Needed: the visible outer half of a toy robot's right thigh, 100,000 a year. Datum: the hip axis at the leg's middle plane, where the halves meet.

- Turns on a 5 mm steel shaft that ends 13.3 mm out. A 9 mm E-clip, its inner face 11.4 mm out, must hold the thigh with about 0.4 mm of float. It is pushed on from above.
- Knee axis 56 mm down, 1 mm forward. The shin has journals of about 8.2 mm and cheeks from 9.8 mm out, with caps of 9 mm radius. Each cap has a tip that reaches 13 mm from the knee axis and overlies the thigh from 18.1 mm out.
- A 3 mm link swings in the middle plane about a 4 mm shaft 13 mm behind the hip. Keep the link's eye central. The shaft is fixed in the robot's body and ends 4.5 mm out; the thigh swings 17° each way and must pass it.
- A trim plate, up to 22 mm wide and from 44 mm down to 1 mm up, stands in the front from 14 mm forward. Its 7 mm wide tabs lie 43 to 47.5 mm down and 0 to 4.5 mm up.
- A cover over the clip has 2.4 mm pegs, one 11 mm down, the other 12.5 mm up and 1.5 mm back.
- The inner half has two 4.8 mm sockets. One is 31 mm down and 1 mm back, and starts at the middle plane; the other is 10.5 mm up and 5 mm forward, and starts 3 mm inside the inner half.
- Carries 8 N, with knocks.

I mould this half in white ABS with a 1.8 mm wall, parted on the middle plane, so that no screw shows outside. Its bosses take the threads of two 2.6 mm screws, which enter from the inner half, and their 4.6 mm spigots line the halves up.

The hip bore is 5.2 mm but fits for only 3 mm at its outer end; the rest is relieved. The tube ends at a clip seat 11 mm out, which gives the 0.4 mm of float. A recess runs 6 mm upward from the seat, so the E-clip can be pushed down onto the shaft. Two 2.6 mm holes take the cover's pegs.

At the bottom, a tongue reaching 9.5 mm out sits between the shin's cheeks with 0.3 mm to spare, and a round dish clears the knee cap. A collar behind the hip stops 1.8 mm from the plane and keeps the link's eye central. Ledges in the front window trap half of each trim tab. A raised panel breaks up the plain side. It ends 17.7 mm out, so the knee caps' tips, which reach past the dish, pass 0.4 mm over it; the shin can shift sideways by only 0.3 mm.

CAD program (CadQuery, mm):

```python
"""Right thigh outer. The origin lies in the leg's middle plane, 124 mm below the hip axis; outward is -x, forward -y and up +z."""

import math
import cadquery as cq

WALL = 1.8  # shells
DRAFT, SHELL_DRAFT, PIN_DRAFT = 1.0, 1.5, 0.7
GAP = 0.1
PLAY = 0.3
PEG = 2.4  # locates a cemented trim piece
FAR = 60  # beyond any shell's wall
BIG = dict(pilot=2.0, boss=5.6, spigot=4.6)
SPIGOT_HIGH = 1.0
PILOT_DEPTH = 8
HIP = (0, 124)
KNEE = (-1, 68)
HIP_SWING = 17
LINK_TOP = (13, 124)
LINK_THICK = 3.0
SEATED = 0.07
HIP_SHAFT = (5, 110.6)
LINK_SHAFT = (4, 93)
HIP_WALL = 2.0
CLIP, CLIP_SEAT, CLIP_WAY = (4, 9, 0.7), 11, 6  # DIN 6799 E-clip: groove, outside, thickness; it is pushed down a recess under the hip cover
THIGH = [(72, -17, 15, 16.5, 0.95), (84, -18.5, 17, 17, 0.92), (104, -19.5, 19, 17, 0.84), (122, -19.5, 19.5, 14.8, 0.74),
    (136, -16.5, 16.5, 10, 0.64), (144.5, -9.5, 9.5, 5.5, 0.6), (147.5, -3.5, 3.5, 2.5, 0.58)]
THIGH_PANEL, THIGH_PANEL_X = [(-16.4, 73), (-17, 95), (3, 105), (14, 96), (14, 73)], 17.7
THIGH_SCREWS = [((1, 93), 0, BIG), ((-5, 134.5), -3, BIG)]
TONGUE, TONGUE_X, TONGUE_MOUTH = [(-15.8, 75), (-15.2, 66.4, 3), (-8.5, 57.5, 5), (6.5, 57.5, 5), (13, 66.4, 3), (13.4, 75)], 9.5, 63
THIGH_PLATE = [(6, 80), (6.2, 94.5), (10.5, 97.5), (11, 110), (7.5, 125)]  # its right half, as (x, z)
THIGH_PLATE_Y, THIGH_TABS = (14, 20.5, 23), [(76.5, 81, 1.5), (124, 128.5, 2.4)]  # from, to, thickness
HIP_COVER_PEGS = [(0, 113), (1.5, 136.5)]
KNEE_CAP = 9
JOURNAL = 8
SECTIONS = 12  # per stretch between two rows of the body
SIDE = cq.Plane.named("YZ")
FRONT = cq.Plane.named("XZ")


def tan(degrees):
    return math.tan(math.radians(degrees))


def polar(centre, radius, degrees):
    return (centre[0] + radius * math.cos(math.radians(degrees)), centre[1] + radius * math.sin(math.radians(degrees)))


def bearing(a, b):
    return math.degrees(math.atan2(b[1] - a[1], b[0] - a[0]))


def both(half):
    """A symmetric outline from its right half."""
    return [*half, *((-p[0], *p[1:]) for p in reversed(half) if p[0])]


def rect(u0, u1, v0, v1):
    return [(u0, v0), (u1, v0), (u1, v1), (u0, v1)]


def bar(a, b, wide, past=0.0):
    """A rectangle from a to b that runs on past both."""
    way = bearing(a, b)
    a, b = polar(a, -past, way), polar(b, past, way)
    return [polar(p, wide / 2, way + turn) for p, turn in ((a, -90), (b, -90), (b, 90), (a, 90))]


def capsule(a, b, r):
    return [(*p, r) for p in bar(a, b, 2 * r, r)]


def sketch(points, inset=0.0, r=0.0, height=0.0):
    """The edges of a polygon, moved inward by inset; a corner is rounded by its third number, or by r."""
    if sum(a[0] * b[1] - a[1] * b[0] for a, b in zip(points, [*points[1:], points[0]])) < 0:
        points = points[::-1]
    spots, bends = [cq.Vector(p[0], p[1], height) for p in points], []
    for k, p in enumerate(spots):
        a, b = (p - spots[k - 1]).normalized(), (spots[(k + 1) % len(spots)] - p).normalized()
        turn = math.atan2(a.cross(b).z, a.dot(b))
        p = p + cq.Vector(-a.y - b.y, a.x + b.x, 0) * (inset / (1 + a.dot(b)))
        radius = (points[k][2] if len(points[k]) > 2 else r) * (abs(turn) > 1e-3)
        radius = radius and max(radius - inset * math.copysign(1, turn), 0.2)
        reach = radius * abs(math.tan(turn / 2))
        bends.append((p - a * reach, a, p + b * reach, radius))
    edges = []
    for (start, way, end, radius), after in zip(bends, [*bends[1:], bends[0]]):
        edges += [cq.Edge.makeTangentArc(start, way, end)] if radius else []
        edges += [cq.Edge.makeLine(end, after[0])] if (after[0] - end).Length > 1e-6 else []
    return edges


def flank(a, b):
    """The face between an edge and its like on the next level."""
    if a.geomType() == "LINE":
        corners = [a.startPoint(), a.endPoint(), b.endPoint(), b.startPoint()]
        return cq.Face.makeFromWires(cq.Wire.makePolygon(corners, close=True))
    return cq.Face.makeRuledSurface(a, b)


def flat(edges):
    return cq.Face.makeFromWires(cq.Wire.assembleEdges(edges))


def closed(faces):
    return cq.Solid.makeSolid(cq.Shell.makeShell(faces))


def pad(points, *levels, r=0.0, plane=SIDE):
    """An outline lofted through levels (height, inset)."""
    rings = [sketch(points, inset, r, height) for height, inset in levels]
    sides = [flank(a, b) for low, high in zip(rings, rings[1:]) for a, b in zip(low, high)]
    return cq.Workplane(obj=closed([flat(rings[0]), flat(rings[-1]), *sides]).moved(plane.location))


def prism(points, start, end, draft=DRAFT, inset=0.0, r=0.0, plane=SIDE):
    """An outline extruded from start to end, narrowing by draft."""
    return pad(points, (start, inset), (end, inset + abs(end - start) * tan(draft)), r=r, plane=plane)


def turned(at, profile):
    """A profile (radius, height) revolved about the line along x through at."""
    return cq.Workplane("YX", origin=(0, *at)).polyline(profile).close().revolve(360, (0, 0, 0), (0, 1, 0))


def post(at, d, start, end, draft=0.0):
    """A round post of diameter d at start, narrowing by draft toward end."""
    return turned(at, [(0, start), (d / 2, start), (d / 2 - abs(end - start) * tan(draft), end), (0, end)])


def slopes(values, steps):
    """Rates at each row of a curve that passes through all rows and never overshoots them."""
    rates = [(b - a) / h for a, b, h in zip(values, values[1:], steps)]
    return [rates[0], *(2 * p * q / (p + q) if p * q > 0 else 0 for p, q in zip(rates, rates[1:])), rates[-1]]


def bezier(rail, t):
    """The place at t on a cubic curve."""
    a, b, c, d = rail
    return a * (1 - t) ** 3 + b * (3 * t * (1 - t) ** 2) + c * (3 * t ** 2 * (1 - t)) + d * t ** 3


def section(net):
    """Two curves that meet at the crest, closed along the parting."""
    return cq.Wire.assembleEdges([cq.Edge.makeBezier(net[:4]), cq.Edge.makeBezier(net[3:]), cq.Edge.makeLine(net[6], net[0])])


def body(rows, wall=0.0):
    """Half a sculpted link, lofted along z and standing on the plane x = 0, which is its parting. Its low end is flat, its high end round.
    A row is (z, from y, to y, height, fullness); fullness 0.55 is an ellipse and 1 nearly square.
    With wall it is the room inside."""
    steps = [math.hypot(b[0] - a[0], max(abs(b[i] - a[i]) for i in (1, 2, 3))) for a, b in zip(rows, rows[1:])]
    run = slopes([r[0] for r in rows], steps)
    rates = [slopes([r[i] for r in rows], steps) for i in (1, 2, 3)]
    nets, lean, last = [], tan(SHELL_DRAFT), len(rows) - 1
    for k, (z, y0, y1, high, full) in enumerate(rows):
        keys = []
        for value, rate, inward in zip((y0, y1, high), rates, (1, -1, -1)):
            length = math.hypot(run[k], rate[k])
            along, across = -rate[k] / length * inward, run[k] / length * inward
            if k == 0:
                along = 1
            elif k == last:
                along, across = -1, inward * 0.2
            keys.append((z + wall * along, value + wall * across))
        (z0, y0), (z1, y1), (zc, high) = keys
        yc, tilt = (y0 + y1) / 2, lean * (1 - 2 * (z - rows[0][0]) / (rows[-1][0] - rows[0][0]))
        net = [(z0, y0, 0), (z0, y0 + lean * full * high, full * high), (zc, yc + (y0 + lean * high - yc) * full, high), (zc, yc, high),
            (zc, yc + (y1 - lean * high - yc) * full, high), (z1, y1 - lean * full * high, full * high), (z1, y1, 0)]
        nets.append([cq.Vector(w, v, u + tilt * w) for u, v, w in net])
    ways = [[cq.Vector(*w) for w in zip(*(slopes([n[j].toTuple()[i] for n in nets], steps) for i in range(3)))] for j in range(7)]
    for way in ways:
        way[last] = cq.Vector(way[last].x * 1.7, way[last].y * 1.7, way[last].z * 0.15)
    sections = [section(nets[0])]
    for k, h in enumerate(steps):
        rails = [(nets[k][j], nets[k][j] + ways[j][k] * (h / 3), nets[k + 1][j] - ways[j][k + 1] * (h / 3), nets[k + 1][j]) for j in range(7)]
        sections += [section([bezier(rail, i / SECTIONS) for rail in rails]) for i in range(1, SECTIONS + 1)]
    loft = cq.Solid.makeLoft(sections)
    # The parting is a true plane
    skin = [face for face in loft.Faces() if face.BoundingBox().xmax > 0.1]
    rims = [edge for edge in loft.Edges() if edge.BoundingBox().xmax < 0.1]
    return cq.Workplane(obj=closed([*skin, flat(rims)]))


def depth_to(room, at):
    """How high the room is over a point of the parting."""
    line = cq.Edge.makeLine(cq.Vector(-1, *at), cq.Vector(FAR, *at))
    return max(v.X for v in line.intersect(room.val()).Vertices())


def pilot(at, start, end, screw, deepest=PILOT_DEPTH):
    """A cored hole for a screw's thread, with a lead-in."""
    r = screw["pilot"] / 2
    end = start + min(end - start, deepest * screw["pilot"])
    return turned(at, [(0, start - 1), (r + 0.3, start - 1), (r + 0.3, start), (r + 0.05, start + 0.3),
        (r + 0.05 - (end - start) * tan(PIN_DRAFT), end), (0, end)])


def bearing_hole(at, d, start, end, land=3.0):
    """A bore that fits for land from start, and is relieved from there to end."""
    step = start + math.copysign(land, end - start)
    return turned(at, [(0, start), (d / 2, start), (d / 2, step), (d / 2 + abs(end - step) * tan(PIN_DRAFT), end), (0, end)])


def notch(points, end):
    """A cut in the rim of a half shell, which widens toward the parting."""
    return prism(points, -0.01, end, PIN_DRAFT)


tube = HIP_SHAFT[0] + 2 * HIP_WALL
recess = capsule(HIP, polar(HIP, CLIP_WAY, 90), CLIP[1] / 2 + 0.6)
# The link shaft runs in this slot. The outer half's slot is 0.3 larger all round and clears the shaft
(y, z), r = polar((0, 0), math.dist(HIP, LINK_TOP), HIP_SWING), LINK_SHAFT[0] / 2
slot = rect(y - r - 0.3, LINK_TOP[0] + r + 0.3, HIP[1] - z - r, HIP[1] + z + r)

# The skin, with its tongue and its raised panel
skin = body(THIGH)
part = skin.union(prism(TONGUE, 0, TONGUE_X))
part = part.union(pad(THIGH_PANEL, (3, 0), (THIGH_PANEL_X - 3, 0.4), (THIGH_PANEL_X, 3.4), r=3.6))

# The room inside
room = body(THIGH, WALL).union(prism([(v, w + 2 * (w > 70), *c) for v, w, *c in TONGUE], 0, TONGUE_X - WALL, DRAFT, WALL))
room = room.union(pad(THIGH_PANEL, (3, WALL + 0.2), (THIGH_PANEL_X - 3.8, WALL + 0.6), (THIGH_PANEL_X - WALL, 4.4), r=4.8))

# What stands in the room
collar = prism(slot, LINK_THICK / 2 + PLAY, FAR, -DRAFT, -1.7, r)  # the two collars keep the link's eye in the middle
standing = [
    post(KNEE, 2 * (KNEE_CAP + 0.5 + WALL), TONGUE_X - WALL - 0.02, FAR, -DRAFT),
    post(HIP, tube - 0.4, 0, FAR, -0.52),
    prism(recess, CLIP_SEAT - WALL, FAR, -DRAFT, -1.5),
    collar.cut(prism(slot, 0, 30, DRAFT, -0.3, r)),
]
for z0, z1, _ in THIGH_TABS:
    standing.append(prism(rect(GAP - THIGH_PLATE_Y[0], 1.4 - THIGH_PLATE_Y[0], z0, z1), 0, 6, -PIN_DRAFT))
    standing.append(prism(rect(-25, 1.6 - THIGH_PLATE_Y[0], z0 - 0.2, z1 + 0.2), 3.7, FAR, -PIN_DRAFT))
for at, meet, s in THIGH_SCREWS:
    standing.append(post(at, s["boss"], meet, FAR, -PIN_DRAFT))

hollow = room
for piece in standing:
    hollow = hollow.cut(piece)
part = part.cut(hollow)

# Screw bosses, whose spigots locate in the other half's tubes
for at, meet, s in THIGH_SCREWS:
    if meet < 0:
        part = part.union(post(at, s["boss"] - 0.2, 0.5, meet, PIN_DRAFT))
    part = part.union(post(at, s["spigot"], meet + 0.5, meet - SPIGOT_HIGH, DRAFT))
for at, meet, s in THIGH_SCREWS:
    depth = min(depth_to(room, polar(at, 1, a)) for a in (45, 135, 225, 315))
    part = part.cut(pilot(at, meet - SPIGOT_HIGH, depth, s))

# The front plate's window, the knee and the hip's bore
part = (
    part.cut(prism(both(THIGH_PLATE), THIGH_PLATE_Y[0] - GAP, 30, 0, -GAP, 1.5, plane=FRONT))
    .cut(post(KNEE, 2 * (KNEE_CAP + 0.5), TONGUE_X - 0.02, FAR, -DRAFT))
    .cut(notch(rect(-20, 20, 50, TONGUE_MOUTH), TONGUE_X - WALL - 0.02))
    .cut(post(polar(KNEE, SEATED, 270), JOURNAL + 0.45, 0, FAR))
    .cut(bearing_hole(polar(HIP, SEATED, 90), HIP_SHAFT[0] + 0.2, CLIP_SEAT + 0.1, -1))
    .cut(notch(rect(KNEE[0], 20, 50, TONGUE_MOUTH + 3), LINK_THICK / 2 + 0.5))
)

# The clip's recess and the hip cover's peg holes
part = part.cut(prism(recess, CLIP_SEAT, FAR, -DRAFT))
for at in HIP_COVER_PEGS:
    part = part.cut(post(at, PEG + 0.2, depth_to(skin, at) - 3.6, FAR))

result = part.mirror("YZ")
```
